Magazines are shown cover outward on this part of a white cabinet: two of 210 x 300 mm side by side, or one 315 mm record sleeve, 50 N in all, with under 2 mm of sag. It is clamped on the 32 mm end discs of four posts, on M8 threads 260 mm to each side of the middle; with the front seats as datum, the rear seats are 210 mm further back and 330 mm higher, directly under a top shelf, and the front posts carry on upwards past the part. It may be as wide as the 600 mm cabinet, has no other support, should help to brace the posts, and is needed 300 times a year in a dry room.

One folded sheet can do all of this: a face for the magazines, a ledge under them and a diagonal tie between front and rear posts. I use 1.5 mm mild steel, laser-cut, folded on a press brake and powder coated.

The face leans back 25 degrees, so it runs back 154 mm over the 330 mm rise, and level tabs reaching 28 mm to the bolt centres make up the 210 mm. The ledge is 50 mm, square to the face. It is notched round each front post, leaving 482 mm between the notches for two magazines.

Tabs are 32 mm wide to match the discs. Their 10 mm holes allow for the scatter of two bends on an M8 thread. Slots 3 mm wide beside the tabs and under the side returns keep the folds from tearing.

The side edges fold back 10 mm to stiffen the face. I estimate 0.8 mm of sag, still to be tested.

The model, in FreeCAD:

```python
"""Magazine shelf. One folded sheet. The origin lies in the fold of the front tabs."""

import FreeCAD as App
import Part
from FreeCAD import Vector
from math import cos, radians, tan

WIDTH = 600
DEPTH = 380
SHELF_D = 280
SHELF_Y = DEPTH - SHELF_D
POST_X = 260
POST_IN = 35
FRONT_Y, REAR_Y = SHELF_Y + POST_IN, DEPTH - POST_IN
UPPER_L = 330
FLANGE_D = 32
SHEET, BEND_R, LEAN = 1.5, 1.5, 25
FOLD_Y = 163
SLOPE_L = UPPER_L / cos(radians(LEAN))
FACE_TOP, LEDGE_DROP, LEDGE_L = SLOPE_L - 6, 5, 50
RETURN_D, RETURN_FROM = 10, 10  # the face's side edges are folded back
RETURN_RELIEF = 5  # a slot under each return keeps the corner from tearing
TAB_W, RELIEF_W, RELIEF_END, CORNER_R = FLANGE_D, 3, 7, 6
TAB_HOLE = 10  # wide, for the scatter of two bends
BOTH = (-1, 1)

front_eye, rear_eye = (FRONT_Y - FOLD_Y, 0), (REAR_Y - FOLD_Y, UPPER_L)
half = SHEET / 2


def fillet_at(shape, radius, points):
    """Fillet the edges whose midpoints lie at the given points."""
    edges = [min(shape.Edges, key=lambda e: e.CenterOfMass.distanceToPoint(p)) for p in points]
    return shape.makeFillet(radius, edges)


def relief_slot(start, end):
    """Slot between two end centres, running along Y."""
    along = (end - start).normalize() * (RELIEF_W / 2)
    side = along.cross(Vector(0, 1, 0))
    outline = Part.Wire(
        [
            Part.LineSegment(start + side, end + side).toShape(),
            Part.Arc(end + side, end + along, end - side).toShape(),
            Part.LineSegment(end - side, start - side).toShape(),
            Part.Arc(start - side, start - along, start + side).toShape(),
        ]
    )
    return Part.Face(outline).extrude(Vector(0, 2 * LEDGE_L, 0))


# display face and ledge, drawn upright and leaned back later
ledge_size = (WIDTH, LEDGE_L + half, FACE_TOP + LEDGE_DROP + half)
ledge_room = Part.makeBox(*ledge_size, Vector(-WIDTH / 2, -LEDGE_L - SHEET, -LEDGE_DROP + half))
ledge_room = fillet_at(ledge_room, BEND_R, [Vector(0, -half, -LEDGE_DROP + half)])
shelf = Part.makeBox(*ledge_size, Vector(-WIDTH / 2, -LEDGE_L, -LEDGE_DROP - half))
shelf = fillet_at(shelf, BEND_R + SHEET, [Vector(0, half, -LEDGE_DROP - half)])
shelf = shelf.cut(ledge_room)

# notches round the front posts, ending in relief slots
notches = []
notch_h = 2 * (LEDGE_DROP + RELIEF_END) - RELIEF_W
notch_z = -LEDGE_DROP - notch_h / 2
for s in BOTH:
    corner = Vector(s * POST_X - TAB_W / 2, -LEDGE_L, notch_z)
    notches.append(Part.makeBox(TAB_W, 2 * LEDGE_L, notch_h, corner))
    for t in BOTH:
        start = Vector(s * POST_X + t * (TAB_W + RELIEF_W) / 2, -LEDGE_L, notch_z)
        notches.append(relief_slot(start, start + Vector(0, 0, notch_h)))

# room for the side returns, and their reliefs
return_room = []
room_w = 2 * (SHEET + BEND_R)
reach = Vector(RETURN_RELIEF - RELIEF_W / 2, 0, 0)
for s in BOTH:
    corner = Vector(s * WIDTH / 2 - room_w / 2, -LEDGE_L, RETURN_FROM)
    return_room.append(Part.makeBox(room_w, 2 * LEDGE_L, SLOPE_L, corner))
    middle = Vector(s * WIDTH / 2, -LEDGE_L, RETURN_FROM - RELIEF_W / 2)
    return_room.append(relief_slot(middle - reach, middle + reach))

shelf = shelf.cut(notches).cut(return_room).removeSplitter()
notch_half = TAB_W / 2 + RELIEF_W
ledge_corners = [
    Vector(s * x, -LEDGE_L, -LEDGE_DROP)
    for s in BOTH
    for x in (POST_X - notch_half, POST_X + notch_half, WIDTH / 2)
]
shelf = fillet_at(shelf, CORNER_R, ledge_corners)

# side returns
return_l = FACE_TOP - RETURN_FROM
return_mid = RETURN_FROM + return_l / 2
between_w = WIDTH - 2 * SHEET
between = Part.makeBox(between_w, RETURN_D, return_l, Vector(-between_w / 2, half, RETURN_FROM))
between = fillet_at(between, BEND_R, [Vector(s * between_w / 2, half, return_mid) for s in BOTH])
returns = Part.makeBox(WIDTH, RETURN_D, return_l, Vector(-WIDTH / 2, -half, RETURN_FROM))
returns = fillet_at(returns, BEND_R + SHEET, [Vector(s * WIDTH / 2, -half, return_mid) for s in BOTH])
returns = returns.cut(between)
return_corners = [
    Vector(s * (WIDTH - SHEET) / 2, RETURN_D - half, z) for s in BOTH for z in (RETURN_FROM, FACE_TOP)
]
returns = fillet_at(returns, CORNER_R, return_corners)
shelf = shelf.fuse(returns).removeSplitter()
shelf.rotate(Vector(0, 0, 0), Vector(1, 0, 0), -LEAN)

# level tabs
run = UPPER_L * tan(radians(LEAN))
miter = half * tan(radians(90 - LEAN) / 2)
profile = [
    (front_eye[0], half),
    (-miter, half),
    (run - miter, UPPER_L + half),
    (rear_eye[0], UPPER_L + half),
    (rear_eye[0], UPPER_L - half),
    (run + miter, UPPER_L - half),
    (miter, -half),
    (front_eye[0], -half),
]
outline = Part.makePolygon([Vector(-TAB_W / 2, y, z) for y, z in profile + profile[:1]])
post = Part.Face(outline).extrude(Vector(TAB_W, 0, 0))
post = fillet_at(post, BEND_R, [Vector(0, -miter, half), Vector(0, run + miter, UPPER_L - half)])
post = fillet_at(post, BEND_R + SHEET, [Vector(0, miter, -half), Vector(0, run - miter, UPPER_L + half)])
for y, z in (front_eye, rear_eye):
    disc = Part.makeCylinder(TAB_W / 2, SHEET, Vector(0, y, z - half))
    hole = Part.makeCylinder(TAB_HOLE / 2, 2 * SHEET, Vector(0, y, z - SHEET))
    post = post.fuse(disc).removeSplitter().cut(hole)

for s in BOTH:
    shelf = shelf.fuse(post.translated(Vector(s * POST_X, 0, 0))).removeSplitter()

result = shelf
Part.show(result)
```
